The robot's black upper arm gets a white shoulder plate on its outside. It is trim, but hands will grab it: count on 100 N outward.

Positions: x outward from the robot's middle plane, y fore and aft from the shoulder axis, z up from that axis. The arm's shell is 3 thick and spans x 195 to 275 and y ±39 near its top, at z 61. It offers two fixings. One is a slot through its outer wall, 12.8 wide, from z 34.6 to 51. The other is a lug with its top face at z −50, with a 4 mm hole at x 284, y 0 for a 3.5 thread-forming screw from below.

The torso reaches x 155, and the arm swings past it. Stay inside x 320. The forearm's cover begins at z −132. No screw may show from the front or the side. 100 a year.

A curved trim piece at 100 a year does not earn a mould, so it is sintered in PA12 and painted. That also allows a hook inside the shell without a slide in a tool.

The plate is a 3 mm shell that wraps the arm's front, outside and back, and is open toward the torso. Its inner edge stays at x 196 or more, 41 from the torso. The lower edge sweeps up toward the body.

The hook goes through the slot and drops 8 behind the wall, so the plate is pushed in and then down. It is 12 wide, with 0.4 play on each side. If it took the whole 100 N, its 4 mm lip would see 100 × 4 / 32 = 12.5 MPa, well under what PA12 bears.

A block 10 wide stands on the arm's lug, with a 2.8 pilot hole, 12 deep, for the screw from below. That one hidden screw stops the hook from lifting out.

The model, in CadQuery:

```python
"""Epaulette. The white plate round the shoulder. Here z is measured from the floor: the shoulder axis lies at z 722."""

import math
import cadquery as cq

WALL = 3
PRINTED = 0.4
PILOT = 2.8
ARM_TOP = 783
ELBOW_Z = 556
CORE_ROWS = [(ELBOW_Z, 208, 274, -35, 35, 3.2), (610, 206, 275, -37, 37, 3.2), (680, 199, 275, -39, 39, 3.2), (ARM_TOP, 195, 275, -39, 39, 3.2)]
EPAULETTE_ROWS = [(622, 178, 302, -49, 49, 3.2), (690, 177, 296, -49, 49, 3.2), (760, 176, 286, -47, 47, 3.2), (ARM_TOP, 176, 282, -45, 45, 3.2)]
EPAULETTE_EDGE = [(196, 790), (196, 690), (207, 657), (278, 625), (310, 629)]
LUG_X = 284
LUG_Z = 672
HOOK_Z = 757
HOOK_W = 12
HOOK_DROP = 8


def section(z, x0, x1, y0, y1, n):
    """The outline at height z: x0 to x1 and y0 to y1 wide. n: 2 an ellipse, 3 full, 6 nearly square."""
    x, half, mid, edges = (x0 + x1) / 2, (x1 - x0) / 2, (y0 + y1) / 2, []
    for high in (y1 - mid, y0 - mid):
        turns = [k * math.pi / 400 for k in range(401)]
        rise = [abs(math.sin(t)) ** (2 / n) if 0 < k < 400 else 0 for k, t in enumerate(turns)]
        fine = [(x + half * math.copysign(abs(math.cos(t)) ** (2 / n), math.cos(t)), mid + high * r) for t, r in zip(turns, rise)]
        run = [0]
        for a, b in zip(fine, fine[1:]):
            run.append(run[-1] + math.dist(a, b))
        points = [fine[0]]
        for k in range(1, 12):
            s = run[-1] * k / 12
            i = sum(r <= s for r in run) - 1
            points.append([a + (b - a) * (s - run[i]) / (run[i + 1] - run[i]) for a, b in zip(fine[i], fine[i + 1])])
        points.append(fine[-1])
        ways = [cq.Vector(0, math.copysign(run[-1] / 12, way * high), 0) for way in (1, -1)]
        edges.append(cq.Edge.makeSpline([cq.Vector(*p, z) for p in points], tangents=ways, parameters=list(range(13)), scale=False))
    return cq.Wire.assembleEdges(edges)


def even(rows, count):
    """Rows at even steps, on curves that pass through the given ones and never overshoot them."""
    steps = [math.hypot(b[0] - a[0], max(abs(v - u) for u, v in zip(a[1:5], b[1:5]))) for a, b in zip(rows, rows[1:])]
    rates = [[(v - u) / h for u, v in zip(a, b)] for a, b, h in zip(rows, rows[1:], steps)]
    slopes = [rates[0], *([2 * p * q / (p + q) if p * q > 0 else 0 for p, q in zip(a, b)] for a, b in zip(rates, rates[1:])), rates[-1]]
    out = []
    for i in range(count):
        s, k = i * sum(steps) / (count - 1), 0
        while k < len(steps) - 1 and s > steps[k]:
            s, k = s - steps[k], k + 1
        t, h = s / steps[k], steps[k]
        out.append([(1 + 2 * t) * (1 - t) ** 2 * a + t * (1 - t) ** 2 * h * p + t * t * (3 - 2 * t) * b + t * t * (t - 1) * h * q for a, b, p, q in zip(rows[k], rows[k + 1], slopes[k], slopes[k + 1])])
    return out


def body(rows, wall=0):
    """A smooth solid through the rows. With wall: the room inside it, which runs past both ends."""
    count = min(3 * len(rows), 20)
    if wall:
        rows = even(rows, 80)
        slope = lambda k, i: (rows[min(k + 1, 79)][i] - rows[max(k - 1, 0)][i]) / (rows[min(k + 1, 79)][0] - rows[max(k - 1, 0)][0])
        rows = [[r[0], *(r[i] + wall * math.hypot(1, slope(k, i)) * (1 if i % 2 else -1) for i in range(1, 5)), r[5]] for k, r in enumerate(rows)]
        rows[0][0] -= 1
        rows[-1][0] += 1
    return cq.Workplane(obj=cq.Solid.makeLoft([section(*r) for r in even(rows, count)]))


def slab(xs, ys, zs):
    size = [b - a for a, b in (xs, ys, zs)]
    return cq.Workplane("XY", origin=(xs[0], ys[0], zs[0])).box(*size, centered=False)


behind_wall = CORE_ROWS[-1][2] - WALL - PRINTED
outline = EPAULETTE_EDGE + [(310, 600), (160, 600), (160, 790)]
below_edge = cq.Workplane("XZ").placeSketch(cq.Sketch().polygon(outline + outline[:1]).vertices().fillet(6)).extrude(70, both=True)
within_wall = body(EPAULETTE_ROWS, WALL / 2)

lug = slab((LUG_X - 5, 310), (-5, 5), (LUG_Z, LUG_Z + 16)).intersect(within_wall)
pilot = cq.Workplane("XY", origin=(LUG_X, 0, LUG_Z)).circle(PILOT / 2).extrude(12)
hook = slab((behind_wall - 4, 310), (-HOOK_W / 2, HOOK_W / 2), (HOOK_Z, HOOK_Z + 6)).intersect(within_wall)
hook_tip = slab((behind_wall - 4, behind_wall), (-HOOK_W / 2, HOOK_W / 2), (HOOK_Z - HOOK_DROP, HOOK_Z))

result = (
    body(EPAULETTE_ROWS)
    .cut(body(EPAULETTE_ROWS, WALL))
    .cut(below_edge)
    .union(lug)
    .cut(pilot)
    .union(hook)
    .union(hook_tip)
)
```
